Behind the lid of our scrubber robot one part must hold the upper tank down and carry both push handles and the lid's hinge. Datum: floor under the axle's middle, y rearward. The tank's shoulder is at z 794 and runs back to y 152, and to y 282 within x ±126; its neck rises through it to y 98, x ±135. A rubber shim under the tank, 0 to 10 mm thick to suit the moulding, brings the shoulder to that height. Side frames offer M5 threads at z 794, x ±257, y 72 and 146. The rear cover's inner face is at z 847 and nearly level. Handles stand on that cover, each on two M6 screws at (±191, 224) and (±224, 192); round each screw a 3 mm steel spacer passes through the cover. The hinge foot stands at z 847, with M6 screws at x ±29, y 235 and a 21 mm cable bundle between them. Each handle may be pushed forward with 250 N at z 928. It sits indoors above a wet tank. Yearly need: 200.

Two levels have to be joined, the tank's shoulder at 794 and the cover's underside at 847. One plate folded into a step does both, in 4 mm mild steel, laser cut and powder coated.

The lower flange presses on the shoulder and starts at y 110, 12 mm behind the neck. Ears run forward beside the neck to the four frame screws. The wall rises at y 170, and the upper flange runs back to y 262 directly under the cover. The handles are thus clamped to steel, and the hinge foot stands on steel.

Pushed together, the handles bend the wall's foot with 500 N × 0.132 m = 66 N m. Over 468 mm of 4 mm plate that is 53 MPa. The local bending round each handle is to be tested.

Six self-clinching M6 nuts give full threads, because nobody can hold a nut under there once the tank is in. A 26 mm hole takes the bush for the cables.

The part in build123d (millimetres):

```python
"""Rear bridge. Holds the recovery tank down, and carries handles and hinge under the rear cover."""

from itertools import pairwise
from build123d import *

WALL = 3  # formed ABS
DRAFT = 0.018  # slope of the walls that lie along a buck's pull
HALF = 276
INSIDE = HALF - WALL
BACK_SEAM = 160
REAR_TOP = 850
HANDLE_FOOT = (225, 227)
HANDLE_TURN = 47
PLATE, HEAVY = 4, 6  # thickness of this part, and of the feet of handles and hinge that are screwed on it
SIDE_TOP = 794
LID_WAY_D = 26
CLINCH = {4: (5.4, 7.9, 2), 5: (6.4, 8.7, 2), 6: (8.7, 11, 4)}  # self-clinching nuts: hole, diameter, height
HINGE_Y = 258
HINGE_FOOT_Y = 235
TANK_BAR_Y = -165
TANK_BAR_T = 3
CLEAR = {3: 3.4, 4: 4.5, 5: 5.5, 6: 6.6, 8: 9}  # clearance holes
LEFT, RIGHT, AFT, FORE, UP, DOWN = (Vector(v) for v in ((1, 0, 0), (-1, 0, 0), (0, 1, 0), (0, -1, 0), (0, 0, 1), (0, 0, -1)))
HANGING = (Align.CENTER, Align.CENTER, Align.MAX)
CUT = Mode.SUBTRACT


def at(point, out=UP, along=None):
    """A place whose z points out, and whose x lies along the given way."""
    return Location(Plane(point, x_dir=along, z_dir=out))


def across(v):
    return Vector(-v.X, v.Y, v.Z)


def pair(*places):
    """The places, and then the same on the other side of the robot."""
    return [*places, *(at(across(p.origin), across(p.z_dir), across(p.x_dir)) for p in map(Plane, places))]


def below(places, depth):
    return [place * Pos(0, 0, -depth) for place in places]


def grid(place, dx, dy=0):
    return [place * Pos(x, y) for y in sorted({-dy / 2, dy / 2}) for x in sorted({-dx / 2, dx / 2})]


def symmetric(points):
    return [*points, *((-x, y) for x, y in reversed(points))]


def outline(plane, points, r=0):
    with BuildSketch(plane) as sketch:
        Polygon(*points, align=None)
        if r:
            fillet(sketch.vertices(), r)
    return sketch.sketch


def drill(places, d, depth, start=-1):
    """Holes down the z of each place, in the part that is being built."""
    with Locations(*below(places, start)):
        Cylinder(d / 2, depth - start, align=HANGING, mode=CUT)


def folded(plane, points, t, r=None):
    """Section of a folded sheet: points are the corners of one face, the metal lies on their left, r is the inside radius."""
    r, face = r or t, [Vector(p) for p in points]
    ways = [(b - a).normalized() for a, b in pairwise(face)]
    left = [Vector(-w.Y, w.X) for w in ways]
    back = [face[0] + left[0] * t, *(p + (m + n) * (t / (1 + m.dot(n))) for p, (m, n) in zip(face[1:], pairwise(left))), face[-1] + left[-1] * t]
    with BuildSketch(plane) as sketch:
        Polygon(*face, *reversed(back), align=None)
        for p, q, (u, v) in zip(face[1:], back[1:], pairwise(ways)):
            for corner, radius in zip((q, p) if u.cross(v).Z > 0 else (p, q), (r, r + t)):
                fillet(sketch.vertices().sort_by_distance(corner)[0], radius)
    return sketch.sketch


def flared(way, point, pull):
    """A buck's facet through the point, with draft: it faces the given way, and a little along the pull."""
    return Plane(point, z_dir=way + pull * DRAFT)


def spot(plane, x=None, y=None, z=None, along=None):
    """The place on a facet at two of its coordinates."""
    given = (x, y, z)
    point, free = Vector(*(v or 0 for v in given)), Vector(*(v is None for v in given))
    point += free * ((plane.origin - point).dot(plane.z_dir) / free.dot(plane.z_dir))
    return at(point, plane.z_dir, along and along - plane.z_dir * along.dot(plane.z_dir))


REAR_DECK = flared(UP, (0, HINGE_FOOT_Y, REAR_TOP), AFT)
HANDLES = pair(spot(REAR_DECK, *HANDLE_FOOT, None, LEFT) * Rot(0, 0, HANDLE_TURN))
HANDLE_HOLES = grid(Pos(-26, 0, HEAVY), 0, 46)
HANDLE_SCREWS = [handle * hole for handle in HANDLES for hole in HANDLE_HOLES]
HINGE_FOOT = spot(REAR_DECK.offset(-WALL), 0, HINGE_FOOT_Y, None, LEFT)
LID_WAY = HINGE_FOOT * Pos(0, 0, HEAVY)  # the console's leads
HINGE_SCREWS = grid(LID_WAY, 58)
TANK_BAR_SEATS = pair(*(Pos(257, y, SIDE_TOP) for y in (TANK_BAR_Y + 4, 72, 146)))
TANK_BAR_SCREWS = [seat * Pos(0, 0, t) for seat, t in zip(TANK_BAR_SEATS, 2 * (TANK_BAR_T, PLATE, PLATE))]

wall, edge = BACK_SEAM + 10, INSIDE - 5
top = [(y, spot(REAR_DECK.offset(-WALL - PLATE), 0, y).position.Z) for y in (wall, HINGE_Y + 4)]
with BuildPart() as part:
    extrude(folded(Plane.YZ, [(110, SIDE_TOP), (wall, SIDE_TOP), *top], PLATE), 234, both=True)
    extrude(outline(Plane.XY.offset(SIDE_TOP), symmetric([(edge, 157), (edge, 60), (225, 60), (165, 110)]), 5), PLATE)
    drill(TANK_BAR_SCREWS, CLEAR[5], PLATE)
    drill([*HANDLE_SCREWS, *HINGE_SCREWS], CLINCH[6][0], HEAVY + WALL + PLATE)
    drill([LID_WAY], LID_WAY_D, HEAVY + PLATE)

result = part.part
```
